A mini drone's camera head tilts by hand between two cheeks; this is its front half. Datum: the tilt axis at mid-width, with the head level.

- Cheeks: 16.8 mm apart, with trunnion slots 3.2 mm wide that end 10.5 mm from the middle. On each side a rubber ring, 3 mm bore and 1 mm cord, must be squeezed to 0.8 mm between head and cheek.
- Lens module: body 8.5 mm square, from 2.4 ahead of the axis to 1.2 behind; barrel 6.4 mm across, reaching 5.1 ahead.
- Window: clear disc, 8.6 x 1 mm, just ahead of the barrel, glued in.
- Back half: meets this one on the axis plane and is glued to it, with 1.2 mm pegs, 2.3 long, 5.9 to each side.
- Stops: level, a lip 5.66 above the axis, which starts 6 ahead of it; straight down, a wall 5.66 behind the axis, which starts 3.4 below it.

No stray light inside. The window should survive a nose-down landing. 100,000 a year.

The cheeks and rings give the width: 16.8 less two gaps of 0.8 leaves 15.2 mm. Height is 11.4 mm at the axis, so the head's top and underside meet the two stops: the 0.7 degree draft takes the half height from 5.7 to 5.63 at the lip and 5.66 at the wall.

The parting runs through the tilt axis. Each half then carries half of both 3 mm trunnions, and neither needs a slide. Black ABS keeps light out; walls are 1 mm, and the face is 1.2.

The window drops in from the front onto a shoulder 5.3 mm ahead of the axis, 0.2 mm clear of the barrel. The face stands at 7.6 mm, so the window lies 1.3 mm behind it and doesn't touch the ground first. Two 0.8 mm ribs above the barrel and two below it stop the lens module's body, and run on as low lips over and under that body to locate it in height. Sockets 1.3 mm wide take the back half's pegs; they are straight for 2.8 mm, then taper on to the inside of the face, 6.4 mm deep.

The deep sockets and the paired ribs prevent sink marks. With sockets only 2.8 mm deep, the peg bosses would be solid and 3 mm across for another 3.6 mm up to the face; a solid block in place of each pair of ribs would be 2.2 mm thick with the wall outside it. Both are too much beside 1 mm walls. As built, about 1 mm or less stands round each socket. The gap between two ribs is 3.6 mm wide and runs forward to the back of the window's shoulder, 4.3 mm ahead of the axis. It parts the lips too, and so reaches the 1 mm wall; whole lips would leave 1.4 mm there.

The face has a 0.6 mm bevel and three fine rings, 0.08 mm deep.

The part in FreeCAD (millimetres):

```python
"""Camera front."""

import math
import FreeCAD as App
import Part
from FreeCAD import Vector

WALL = 1  # ABS walls and ribs
DRAFT = 0.7  # degrees
PLAY = 0.1  # a side, between mouldings
CAMERA_W = 15.2
CAMERA_H = 11.4
CAMERA_FACE = -7.6
CAMERA_R = 3
CAMERA_BEVEL = 0.6
CAMERA_RINGS = (6.7, 6, 5.3)
CAMERA_RING = (0.3, 0.08)  # width, depth
WINDOW_D = 8.6
WINDOW_SEAT = -5.3
TRUNNION = 3
TRUNNION_END = 10
PEG_AT = 5.9
PEG_D = 1.2
PEG_BOSS = 3
LENS_HOLDER = 8.5
LENS_HOLDER_Y = (-2.4, 1.2)
LENS_BARREL = 6.4
LENS_REST = (2.6, 3.5, 5)  # half width, from, to
LENS_RIB = 0.8  # a rib at each end of that width; a solid block would leave a sink mark


def tan(degrees):
    return math.tan(math.radians(degrees))


def outline(box, y, inset=0):
    """The wire at y inside a box (x0, x1, z0, z1, radius); inset moves all sides in."""
    x0, x1, z0, z1, radius = box
    x0, x1, z0, z1 = x0 + inset, x1 - inset, z0 + inset, z1 - inset
    if not radius:
        return Part.makePolygon([Vector(x0, y, z0), Vector(x1, y, z0), Vector(x1, y, z1), Vector(x0, y, z1), Vector(x0, y, z0)])
    r = radius - inset
    corners = []
    for x, z, start in ((x0 + r, z0 + r, 180), (x1 - r, z0 + r, 270), (x1 - r, z1 - r, 0), (x0 + r, z1 - r, 90)):
        angles = [math.radians(start + turn) for turn in (0, 45, 90)]
        corners.append([Vector(x + r * math.cos(a), y, z + r * math.sin(a)) for a in angles])
    edges = []
    for corner, following in zip(corners, corners[1:] + corners[:1]):
        edges.append(Part.Arc(*corner).toShape())
        edges.append(Part.LineSegment(corner[-1], following[0]).toShape())
    return Part.Wire(edges)


def prism(box, y0, y1, draft, inset=0):
    """An outline drawn at y0 and run to y1, leaning in by draft."""
    far = inset + tan(draft) * abs(y1 - y0)
    return Part.makeLoft([outline(box, y0, inset), outline(box, y1, far)], True, True)


def posts(spots, d, y0, y1, draft=DRAFT):
    """Round bosses or holes, d across at y0 and narrowing toward y1."""
    way = Vector(0, math.copysign(1, y1 - y0), 0)
    length = abs(y1 - y0)
    places = [Vector(x, y0, z) for x, z in spots]
    if draft:
        return [Part.makeCone(d / 2, d / 2 - tan(draft) * length, length, place, way) for place in places]
    return [Part.makeCylinder(d / 2, length, place, way) for place in places]


def sides(shape):
    """A feature on one side, and its mirror image on the other."""
    return [shape, shape.mirror(Vector(0, 0, 0), Vector(1, 0, 0))]


ORIGIN = [(0, 0)]
CAMERA_RIM = (-CAMERA_W / 2, CAMERA_W / 2, -CAMERA_H / 2, CAMERA_H / 2, CAMERA_R)
PEGS = [(PEG_AT, 0), (-PEG_AT, 0)]


def half_trunnions():
    start = CAMERA_W / 2 - 0.5
    length = TRUNNION_END - start
    pin = Part.makeCylinder(TRUNNION / 2, length, Vector(start, 0, 0), Vector(1, 0, 0))
    pin = pin.makeChamfer(0.3, [e for e in pin.Edges if e.CenterOfMass.x > TRUNNION_END - 0.01])
    half = Part.makeBox(length + 2, TRUNNION, 2 * TRUNNION, Vector(start - 1, -TRUNNION, -TRUNNION))
    return sides(pin.common(half))


front = prism(CAMERA_RIM, 0, CAMERA_FACE, DRAFT)
front = front.makeChamfer(CAMERA_BEVEL, [e for e in front.Edges if e.CenterOfMass.y < CAMERA_FACE + 0.01])

# Fine rings on the face, to each side of the window
ring_w, ring_depth = CAMERA_RING
ring_h = CAMERA_H - 2.6
band = Part.makeBox(CAMERA_W, 2, ring_h, Vector(-CAMERA_W / 2, CAMERA_FACE - 1, -ring_h / 2))
rings = []
for r in CAMERA_RINGS:
    outer = posts(ORIGIN, 2 * r, CAMERA_FACE, CAMERA_FACE + ring_depth, 0)[0]
    inner = posts(ORIGIN, 2 * (r - ring_w), CAMERA_FACE - 1, CAMERA_FACE + 1, 0)[0]
    rings.append(outer.cut(inner).common(band))
front = front.cut(rings)
front = front.cut(prism(CAMERA_RIM, 0, CAMERA_FACE + 1.2, DRAFT, WALL)).removeSplitter()

# Window seat, rests for the lens holder and sockets for the pegs
front = front.fuse(posts(ORIGIN, WINDOW_D + 2 * WALL, CAMERA_FACE + 1, WINDOW_SEAT + WALL, 0)).removeSplitter()
half, near, far = LENS_REST
rests = []
stops = []
for way in (1, -1):
    z0, z1 = sorted((way * near, way * far))
    rests += sides(prism((half - LENS_RIB, half, z0, z1, 0), LENS_HOLDER_Y[0], CAMERA_FACE + 1, -DRAFT))
    z0, z1 = sorted((way * (LENS_HOLDER / 2 + 0.03), way * far))
    y0, y1 = LENS_HOLDER_Y[0] - 0.5, -0.2
    stops += sides(Part.makeBox(LENS_RIB, y1 - y0, z1 - z0, Vector(half - LENS_RIB, y0, z0)))
front = front.fuse(rests).removeSplitter()
front = front.fuse(stops).removeSplitter()
front = front.fuse(posts(PEGS, PEG_BOSS, 0, CAMERA_FACE + 1, -DRAFT)).removeSplitter()

# The sockets taper on past the pegs to the inside of the face, so that the bosses don't sink
front = front.cut(posts(PEGS, PEG_D + PLAY, 0, -2.8, 0) + posts(PEGS, PEG_D + PLAY, -2.8, CAMERA_FACE + 1.2, DRAFT))
front = front.cut(posts(ORIGIN, WINDOW_D + 0.1, WINDOW_SEAT, CAMERA_FACE - 1, -2) + posts(ORIGIN, LENS_BARREL + 2 * PLAY, CAMERA_FACE, 0, 0))
front = front.fuse(half_trunnions()).removeSplitter()

result = front
Part.show(result)
```
